Copper contact jaws lose some of their spring when they run warm. This part presses one pair together from outside, for the life of a fuse holder.

- Outer faces of the jaws: 12.3 mm apart, 5 mm wide.
- Push wanted: about 3 N on each jaw, 18.5 mm in front of the contact's rear face, where the fuse cap is widest.
- The push should hardly change when the cap varies by ±0.1 mm.
- Room beside the jaws: grooves 1.4 mm wide, their floors 15 mm apart.
- Room behind the contact: 1.2 mm deep and 13.3 mm wide.
- It is pushed on from behind before the contact goes into its housing.
- Surroundings: 40 °C air plus the heat of a 32 A contact.
- 300,000 a year.

A plain U of 1 mm wire fits the narrow grooves and goes on from behind with its legs spread. Stainless 301 spring wire keeps its force at contact temperature and needs no plating.

On the jaws, the legs' tips lie 13.3 mm apart between centres and reach 18.5 mm in front of the contact's rear face, so they press at the cap's widest line. The bends have a 1.5 mm inside radius, which suits the wire and keeps the corners inside the narrower groove behind the contact.

Leg and base together give about 0.5 mm per newton. For 3 N, each tip is formed 1.5 mm further in than its fitted position; a spring formed to the fitted position would only touch the jaws and not push at all. The bends are square, and each leg curves inward in its rear half and runs straight from there to its tip. Straight legs on tighter bends would bear about halfway along and not at the cap. A curve along the whole leg would bow the fitted leg outward by 0.32 mm, and the groove's floor is only (15 - 13.3 - 1) / 2 = 0.35 mm away. With the curve in the rear half it bows 0.23 mm and keeps 0.12 mm clear. The free tips leave only 9.3 mm between them and must be spread to pass over the 12.3 mm jaws. The bending stress is then 3 x 19 / 0.098 = 580 N/mm², moderate for spring wire. A cap 0.1 mm larger moves each leg only 0.05 mm and adds 0.1 N.

CAD program (FreeCAD, mm):

```python
"""Long backup spring, drawn as formed, before its legs are spread over the jaws.

z = 0 is the middle of the base wire, 0.5 mm behind the contact's rear face; the legs point forward along +z.
"""

import math

import FreeCAD as App
import Part
from FreeCAD import Vector

STRIP = 1
CAP_D = 10.3
WIRE_D, WIRE_R = 1, 2
WIRE_X = CAP_D / 2 + STRIP + WIRE_D / 2
UPPER_LEG = 19
TIP_SET = 1.5  # how much further in each free tip lies than on the jaws, for 3 N
leg = UPPER_LEG

bend_x = WIRE_X - WIRE_R
mid_x = bend_x + WIRE_R * math.sqrt(0.5)
mid_z = WIRE_R * (1 - math.sqrt(0.5))

# Each leg leaves its bend square, curves inward in its rear half and is straight from there to its tip
tip_x = WIRE_X - TIP_SET
tangent = (leg - WIRE_R) / 4
lean = math.atan(TIP_SET / (leg - WIRE_R - tangent))
curve_r = tangent / math.tan(lean / 2)
curve_x = WIRE_X - curve_r * (1 - math.cos(lean / 2))
curve_z = WIRE_R + curve_r * math.sin(lean / 2)
end_x = WIRE_X - curve_r * (1 - math.cos(lean))
end_z = WIRE_R + curve_r * math.sin(lean)

path = Part.Wire([
    Part.makeLine(Vector(-tip_x, 0, leg), Vector(-end_x, 0, end_z)),
    Part.Arc(Vector(-end_x, 0, end_z), Vector(-curve_x, 0, curve_z), Vector(-WIRE_X, 0, WIRE_R)).toShape(),
    Part.Arc(Vector(-WIRE_X, 0, WIRE_R), Vector(-mid_x, 0, mid_z), Vector(-bend_x, 0, 0)).toShape(),
    Part.makeLine(Vector(-bend_x, 0, 0), Vector(bend_x, 0, 0)),
    Part.Arc(Vector(bend_x, 0, 0), Vector(mid_x, 0, mid_z), Vector(WIRE_X, 0, WIRE_R)).toShape(),
    Part.Arc(Vector(WIRE_X, 0, WIRE_R), Vector(curve_x, 0, curve_z), Vector(end_x, 0, end_z)).toShape(),
    Part.makeLine(Vector(end_x, 0, end_z), Vector(tip_x, 0, leg)),
])
profile = Part.Wire([Part.makeCircle(WIRE_D / 2, Vector(-tip_x, 0, leg), Vector(math.sin(lean), 0, math.cos(lean)))])
spring = path.makePipeShell([profile], True, False)

result = spring
Part.show(result)
```
